The hub carries a scrubbing brush and turns it at 160 rpm, directly above a wet floor.

Datum: the brush's drive face; heights go up.
- Brush: 22 mm bore, 5 mm deep below the face; four M4 screws from below on a 32 mm circle, reaching 5 mm above it; recess 42.4 mm wide.
- Two bearings with 15 mm bore: inner rings at heights 5.5 to 10.5 and 18.5 to 23.5, a loose spacer between. Above them come a 0.3 mm shim and a 1 mm circlip.
- Gearhead: its 6 mm shaft reaches down to height 15.7 and must not touch the hub.
- Drive: a floating ring, 7 mm bore, with a 4 mm slot across its underside, 2.9 deep; underside at 26.3.

Loads: 1.2 N m drive; 139 N upward at worst, up to 80 mm off the axis, its thrust into the lower bearing. The upper bearing must go on without force. Nine a year.

Nearly every surface is round about one axis, so I turn the hub from 6061 and then mill the drive and drill the holes.

A 42 mm flange, 5 mm thick, fits the brush's recess and gives the M4 screws their full 5 mm of thread. A 21.9 mm pilot centres the brush. The flange ends 0.5 mm below the lower bearing and throws water outward.

The upward load goes through a 17.6 mm shoulder into the lower inner ring, which is pressed on a 15.01 mm seat. Bending puts 34 MPa in that seat. Above, at 14.98 mm, the upper ring slides on with retaining compound. A groove takes the circlip.

A 7 mm bore, 14.5 mm deep, surrounds the gearhead's shaft with 0.5 mm all round. It splits the 3.9 mm wide tongue on top into two lugs. These enter the ring's slot by 2.5 mm and leave 0.4 mm under it, so the ring can float.

CAD program (CadQuery, mm):

```python
"""Brush hub. The brush's drive face lies at z = 39 (DRIVE_Z), not at 0; z goes up."""

from math import radians, tan
import cadquery as cq

LEAD_IN = 0.3
M4 = 4
DRILL_POINT = 118
PRESS = 0.01
RECESS_TOP = 34
DRIVE_Z = 39
HUB_PILOT_D, HUB_CIRCLE, HUB_FLANGE_D, HUB_FLANGE = 22, 32, 42, 5
HUB_SHOULDER_D, HUB_TOP, HUB_BORE_D, HUB_BORE_DEPTH = 17.6, 67.8, 7, 14.5  # the bore clears the gearhead's shaft
HUB_BEARING, HUB_BEARING_FLANGE = (15, 24, 5), (26, 1.1)  # F6802
HUB_SEAT_D = HUB_BEARING[0] + PRESS  # the inner rings turn under the load: the lower one is pressed on, up to the shoulder
HUB_NECK_D = HUB_BEARING[0] - 0.02  # the upper one slides on, and retaining compound keeps it from creeping
HUB_SPACER = (15.1, 8)  # bore and length; it stands between the inner rings and sets 0.3 of end play
HUB_SHIM = (21, 0.3)  # DIN 988; keeps the clip's lugs off the outer ring
HUB_CLIP = (14.3, 1, 2.2, 3.6, 1.7)  # DIN 471 15: groove, thickness, width, lug, eye
COUPLING_SLOT = 4
COUPLING_PLAY = 0.1
TONGUE_W, TONGUE_H = COUPLING_SLOT - COUPLING_PLAY, 2.9
BASE_Z = 49
BASE_T = 6
BASE_TOP = BASE_Z + BASE_T
SPIGOT_H = 9.4
LOWER_SEAT_Z = BASE_TOP - SPIGOT_H

HUB_SEAT_Z = LOWER_SEAT_Z - HUB_BEARING_FLANGE[1]  # the robot's weight rests on the lower flange; the upper one stands off by the end play
HUB_SPACER_Z = HUB_SEAT_Z + HUB_BEARING[2]
HUB_SHIM_Z = HUB_SPACER_Z + HUB_SPACER[1] + HUB_BEARING[2]
HUB_CLIP_Z = HUB_SHIM_Z + HUB_SHIM[1] + 0.05
HUB_GROOVE_TOP = HUB_CLIP_Z + HUB_CLIP[1] + 0.1
TONGUE_Z = HUB_TOP - TONGUE_H


def turn(corners):
    """Revolves a half section of (radius, z) corners about z."""
    return cq.Workplane("XZ").polyline(corners).close().revolve(360, (0, 0, 0), (0, 1, 0))


def hub_section():
    pilot, flange, seat, shoulder = (HUB_PILOT_D - 0.1) / 2, HUB_FLANGE_D / 2, HUB_SEAT_D / 2, HUB_SHOULDER_D / 2
    neck, bottom, back, c = HUB_NECK_D / 2, RECESS_TOP + 1, DRIVE_Z + HUB_FLANGE, 0.5
    return [(0, bottom), (pilot - c, bottom), (pilot, bottom + c), (pilot, DRIVE_Z), (flange, DRIVE_Z),
            (flange, back - c), (flange - c, back), (shoulder, back), (shoulder, HUB_SEAT_Z),
            (seat, HUB_SEAT_Z), (seat, HUB_SPACER_Z + c), (neck, HUB_SPACER_Z + 2 * c),
            (neck, TONGUE_Z - LEAD_IN), (neck - LEAD_IN, TONGUE_Z), (neck - LEAD_IN, HUB_TOP), (0, HUB_TOP)]


def bore_section():
    r, floor = HUB_BORE_D / 2, HUB_TOP - HUB_BORE_DEPTH
    return [(0, HUB_TOP), (r + LEAD_IN, HUB_TOP), (r, HUB_TOP - LEAD_IN), (r, floor),
            (0, floor - r / tan(radians(DRILL_POINT / 2)))]


groove = (
    cq.Workplane("XY", origin=(0, 0, HUB_CLIP_Z))
    .circle(HUB_SHOULDER_D)
    .circle(HUB_CLIP[0] / 2)
    .extrude(HUB_GROOVE_TOP - HUB_CLIP_Z)
)
tongue_sides = (
    cq.Workplane("XY", origin=(0, 0, TONGUE_Z))
    .pushPoints([(i * (TONGUE_W + HUB_SEAT_D) / 2, 0) for i in (-1, 1)])
    .rect(HUB_SEAT_D, 2 * HUB_SEAT_D)
    .extrude(TONGUE_H)
)
screw_holes = (
    cq.Workplane("XY", origin=(0, 0, DRIVE_Z))
    .polarArray(HUB_CIRCLE / 2, 45, 360, 4)
    .circle(M4 / 2)
    .extrude(HUB_FLANGE)
)

# Its flange runs close under the lower bearing and slings water off; the tongue on its top takes the drive
hub = (
    turn(hub_section())
    .cut(groove)
    .cut(tongue_sides)
    .cut(turn(bore_section()))
    .cut(screw_holes)
)

result = hub
```
